- Carries a hub motor's fixed axle on a sprung hinge. Datum: the floor under the axle, in the arm's middle plane; y forward, z up.
- Hinge: 10 mm pin at y = 106, z = 42, in two flanged bushes, 12 mm outside, 10 long, flanges 18 × 1. The supports stand 42.6 mm apart.
- Axle: 17 mm, sideways at z = 85, with a flat 6.5 mm below its axis. A 40 × 56 mm cap presses on the flat from below with four M8 screws, 22 mm apart sideways and 37 mm lengthwise.
- Spring: 28 mm outside, standing over the axle at z = 110; 105 N at most.
- Swing 6 degrees each way, ended by rubber stops: a lower one with its top at y = −58, z = 116, and an upper one with its underside at y = −34, z = 158.
- Passes a plate at z = 100 to 106 through an opening 66 wide, from y = 66 to −46.
- Wheel load 368 N, 55 mm to one side; motor torque 15 N m.
- 400 a year.

Axle seat, hinge bore and spring must stay true to each other under a load that hangs to one side. I mill the arm from one 6061 plate, 40 mm wide; 400 a year don't pay for a casting tool. With the bush flanges it leaves 0.6 mm between the supports.

The wheel's 368 N at 55 mm makes 20 N m. Bushes 31 mm apart take that as 650 N each; with full thrust they see about 8 MPa.

The axle lies in a 17 mm slot open below. The arm's seat ends 0.5 mm above the flat, so the cap grips the flat and not the arm, and the flat takes the motor's torque. The M8 threads are 18 mm deep. Above the axle, 16.5 mm of solid metal remains under a 5 mm deep pocket that centres the spring.

Behind the axle a neck rises through the plate's opening to a tail between the stops. The tail's faces are each cut at 6 degrees, so they meet the rubber flat at the end of the swing.

CAD program (FreeCAD, mm):

```python
"""Swing arm. The origin is the brief's datum, but y points backward here: the hinge lies at negative y, the tail at positive y."""

import math
import FreeCAD as App
import Part
from FreeCAD import Vector

PLATE_Z = 100
PLATE_T = 6
PLATE_TOP = PLATE_Z + PLATE_T
WHEEL_R = 85
AXLE_D = 17
AXLE_FLAT = 6.5
ARM_W = 40
ARM_TOP = 115
ARM_SWING = 6
PIVOT_Y = -106
PIVOT_Z = 42
PIVOT_BOSS = 12
PIVOT_BUSH = (10, 12, 10, 18)
NECK_Y, TAIL_END = (17, 27, 34), 58  # the tail's neck: in front at its foot and top, and behind
CLAMP_L = 56
CLAMP_GAP = 0.5
CLAMP_PITCH = (22, 37)
CLAMP_THREAD = 18
CLAMP_Z = WHEEL_R - AXLE_FLAT
SPRING_Z = 110
SPRING_POCKET = 30
TOWER_ROOF = 168
STOP_H = 10
CORE = {2: 1.6, 3: 2.5, 4: 3.3, 5: 4.2, 6: 5, 8: 6.8}
RIGHT = Vector(1, 0, 0)
SIDES = (-1, 1)


def tan(degrees):
    return math.tan(math.radians(degrees))


def grid(at, pitch):
    return [(at[0] + i * pitch[0] / 2, at[1] + j * pitch[1] / 2) for i in SIDES for j in SIDES]


def tail_face(y, z, swing):
    """The point over y of the tail's face that lies level at height z when the arm has swung so far."""
    return y, PIVOT_Z + (z - PIVOT_Z) / math.cos(math.radians(swing)) - (y - PIVOT_Y) * tan(swing)


def arm_body():
    """It rises from the pivot to the axle; its tail reaches over the plate, between the two stops."""
    seat, clamp = CLAMP_Z + CLAMP_GAP, CLAMP_L / 2
    under, over = (PLATE_TOP + STOP_H, -ARM_SWING), (TOWER_ROOF - STOP_H, ARM_SWING)
    hollows = [(-clamp - 14, seat), tail_face(NECK_Y[2], *under), (NECK_Y[0], ARM_TOP)]
    boss = [(PIVOT_Y + PIVOT_BOSS * math.cos(math.radians(angle)),
             PIVOT_Z + PIVOT_BOSS * math.sin(math.radians(angle))) for angle in (130, -55)]
    corners = [*boss, hollows[0], (clamp, seat), (clamp, PLATE_TOP), hollows[1],
               tail_face(TAIL_END, *under), tail_face(TAIL_END, *over), tail_face(NECK_Y[1], *over),
               hollows[2], (-clamp, ARM_TOP)]
    points = [Vector(-ARM_W / 2, y, z) for y, z in corners]
    blank = Part.Face(Part.makePolygon(points + points[:1])).extrude(RIGHT * ARM_W)
    edges = [e for e in blank.Edges
             if any(e.CenterOfMass.distanceToPoint(Vector(0, y, z)) < 0.01 for y, z in hollows)]
    blank = blank.makeFillet(7.5, edges)
    pivot = Part.makeCylinder(PIVOT_BOSS, ARM_W, Vector(-ARM_W / 2, PIVOT_Y, PIVOT_Z), RIGHT)
    body = blank.fuse(pivot).removeSplitter()

    r = AXLE_D / 2
    a, b, c, d, e = [Vector(-ARM_W / 2, y, z) for y, z in (
        (-r, WHEEL_R - AXLE_D), (-r, WHEEL_R), (0, WHEEL_R + r), (r, WHEEL_R), (r, WHEEL_R - AXLE_D))]
    slot = Part.Wire([
        Part.LineSegment(a, b).toShape(),
        Part.Arc(b, c, d).toShape(),
        Part.LineSegment(d, e).toShape(),
        Part.LineSegment(e, a).toShape(),
    ])
    return body.cut(Part.Face(slot).extrude(RIGHT * ARM_W))


CLAMP_SCREWS = grid((0, 0), CLAMP_PITCH)


def make_swing_arm():
    arm = arm_body()

    bush_r = PIVOT_BUSH[1] / 2
    arm = arm.cut(Part.makeCylinder(bush_r, ARM_W, Vector(-ARM_W / 2, PIVOT_Y, PIVOT_Z), RIGHT))
    for side in SIDES:
        sink = Part.makeCone(bush_r + 0.5, 0, bush_r + 0.5,
                             Vector(side * ARM_W / 2, PIVOT_Y, PIVOT_Z), RIGHT * -side)
        arm = arm.cut(sink)

    # the pocket also clears the hollow at the tail's foot
    arm = arm.cut(Part.makeCylinder(SPRING_POCKET / 2, 2 * (ARM_TOP - SPRING_Z), Vector(0, 0, SPRING_Z)))

    for x, y in CLAMP_SCREWS:
        foot = Vector(x, y, CLAMP_Z + CLAMP_GAP)
        arm = arm.cut(Part.makeCylinder(8 / 2, CLAMP_THREAD, foot))
        arm = arm.cut(Part.makeCylinder(CORE[8] / 2, CLAMP_THREAD + 4, foot))
    return arm


result = make_swing_arm()
Part.show(result)
```
